One end of a machine's electrics box is still open. Measure from the back wall's inner face and from mid height. Roof and floor are 291 mm apart inside and end 184 from the back wall, in lips that leave 255 between them. The back wall has holes for two M4 screws, 14 mm in from the end and 110 above and below the middle.

The wall carries a 120 mm fan with holes 105 square, screwed on from inside through its filter, in the upper half. Ten cables, 4 to 10 mm thick, leave in the lower half through M16 glands, whose nuts are 22 across flats. In front, the door's foam seal, 12 wide, presses on a strip 24 to 36 mm in from the end. The workshop is full of fine dust, so the fan blows inward. 300 a year.

The wall needs a flange at the back for the screws and one in front for the seal, so it is a sheet bent twice: 2 mm galvanised DX51D, cut by laser. The zinc saves painting and leaves bare metal for the earth.

The wall is 290.4 mm high, 0.3 clear of roof and floor. Its rear lip is 22 mm wide and carries two M4 clinch nuts. The front lip is 40 mm wide, so the seal lies wholly on it, and 254.4 high to fit between the lips of roof and floor.

The fan sits 72 mm above the middle and 80 from the back wall, on four clinch nuts. Twelve slots, 6 mm wide, fill its circle. They open about 63 cm². The fan's hub covers 10 of it, and the other 53 open nearly three fifths of the fan's ring. The slots keep fingers out.

Below are ten 16.2 mm holes, 32 mm apart in depth and 40 in height, which leaves 6.6 mm between the corners of neighbouring nuts.

CAD program (build123d, mm):

```python
"""Fan wall, drawn upside down: y runs down from mid height, z forward from the back wall's inner face; the outer face is on x = 0."""

import math
from collections import namedtuple
from build123d import *

LENGTH = 2750
TUBE_H = 80
BAY_H = 300
BAY_PITCH = (LENGTH - TUBE_H) / 3
BAY_L = BAY_PITCH - TUBE_H
RIVET_HEAD_T = 1
CLINCH_HOLE = 5.4
PANEL_H = BAY_H - 2 * RIVET_HEAD_T
CASE_L = BAY_L - 10
CASE_T = 2
CASE_INSIDE = 184
CASE_SCREWS = 220
PACKING_T = 3  # nominal washers between the box's roof and the machine's frame
CASE_H = PANEL_H - PACKING_T
CASE_LIP = 22
ROOF_LIP = 20
HINGE_LIP = 40
FAN = 120
FAN_HOLES = 105
FAN_AT = (72, 80)
GLANDS = [(y, z) for y in (-20, -60, -100) for z in (36, 68, 100, 132)][2:]
PITCH = {3: 0.5, 4: 0.7, 5: 0.8, 6: 1, 8: 1.25, 10: 1.5, 12: 1, 16: 2}  # M12 is a fine thread
CORE = {3: 2.5, 4: 3.3, 5: 4.2, 6: 5, 8: 6.8, 10: 8.5, 12: 11, 16: 14}
CLEAR = {3: 3.4, 4: 4.5, 5: 5.5, 6: 6.6, 8: 9, 10: 11}
COUNTERBORE = {3: 6, 4: 8, 5: 9.5, 6: 11, 8: 14.5, 10: 17.5}
LEFT = (-1, 0, 0)
DOWN = (0, 0, -1)
Bore = namedtuple("Bore", "kind at along d depth through sink", defaults=(True, 0))


def row(pitch, count=2, middle=0):
    return [middle + pitch * (k - (count - 1) / 2) for k in range(count)]


def grid(across, along, middle=(0, 0)):
    return [(u, v) for u in row(across, 2, middle[0]) for v in row(along, 2, middle[1])]


def plain(points, along, d, depth, through=True):
    return [Bore("plain", p, along, d, depth, through) for p in points]


def drill(holes):
    """Cuts a list of holes from the part that is being built."""
    cutters = []
    for kind, at, along, d, depth, through, sink in holes:
        steps = [(d, 0), (d, depth)]
        if kind == "tapped" and not through:
            steps += [(CORE[d], depth), (CORE[d], depth + 3 * PITCH[d])]
        elif kind == "counterbored":
            steps = [(COUNTERBORE[d], 0), (COUNTERBORE[d], sink), (CLEAR[d], sink), (CLEAR[d], depth)]
        elif kind == "countersunk":
            steps = [(2.24 * d, 0), (CLEAR[d], 1.12 * d - CLEAR[d] / 2), (CLEAR[d], depth)]
        outline = Wire.make_polygon([(0, 0, 0), *[(w / 2, 0, z) for w, z in steps], (0, 0, steps[-1][1])])
        cutters.append(Plane(at, z_dir=along) * Solid.revolve(Face(outline), 360, Axis.Z))
    add(cutters, mode=Mode.SUBTRACT)


def block(x, y, z, mode=Mode.ADD):
    """A box; each size is (from, to), or a width about zero."""
    spans = [sorted(s) if isinstance(s, tuple) else (-s / 2, s / 2) for s in (x, y, z)]
    with Locations(tuple((a + b) / 2 for a, b in spans)):
        Box(*[b - a for a, b in spans], mode=mode)


def folded(line, t):
    """The section of a sheet that lies to the left of a line, bent at each corner with an inner radius of t."""
    points = [Vector(p) for p in line]
    ways = [(b - a).normalized() for a, b in zip(points, points[1:])]
    normals = [Vector(-w.Y, w.X) for w in (ways[0], *ways, ways[-1])]
    others = [p + (a + b) * t / (1 + a.dot(b)) for p, a, b in zip(points, normals, normals[1:])]
    with BuildSketch() as section:
        Polygon(*points, *others[::-1], align=None)
        for k in range(1, len(points) - 1):
            radii = (2 * t, t) if ways[k - 1].cross(ways[k]).Z > 0 else (t, 2 * t)
            for corner, radius in zip((points[k], others[k]), radii):
                fillet(section.vertices().sort_by_distance(corner)[0], radius)
    return section.sketch


CASE_END_X = CASE_L / 2 - 14
CASE_LIP_HOLES = plain([(CASE_END_X - CASE_L / 2, y, CASE_T) for y in row(CASE_SCREWS)], DOWN, CLINCH_HOLE, CASE_T)


def filter_nut_holes(middle):
    return plain([(0, y, z) for y, z in grid(FAN_HOLES, FAN_HOLES, middle)], LEFT, CLINCH_HOLE, CASE_T)


FAN_GRILLE = -FAN_AT[0], FAN_AT[1]
lip = HINGE_LIP
glands = [(-y, z) for y, z in GLANDS]
grille = FAN_GRILLE

half, bend = CASE_H / 2 - CASE_T - 0.3, 2 * CASE_T
with BuildPart() as wall:
    extrude(Plane.XZ * folded([(-CASE_LIP, 0), (0, 0), (0, CASE_INSIDE - bend)], CASE_T), half - CASE_T, both=True)
    extrude(Plane.XZ * folded([(0, bend), (0, CASE_INSIDE), (-lip, CASE_INSIDE)], CASE_T), half + CASE_T - ROOF_LIP, both=True)
    block((-CASE_T, 0), 2 * half, (bend, CASE_INSIDE - bend))
    drill(CASE_LIP_HOLES + filter_nut_holes(grille) + plain([(0, y, z) for y, z in glands], LEFT, 16.2, CASE_T))  # M16 glands
    with BuildSketch(Plane.YZ):
        for z in row(9, 12):
            with Locations((grille[0], grille[1] + z)):
                SlotOverall(round(2 * math.sqrt((FAN / 2 - 5) ** 2 - z ** 2)), 6)
    extrude(amount=-CASE_T, mode=Mode.SUBTRACT)

result = wall.part
```
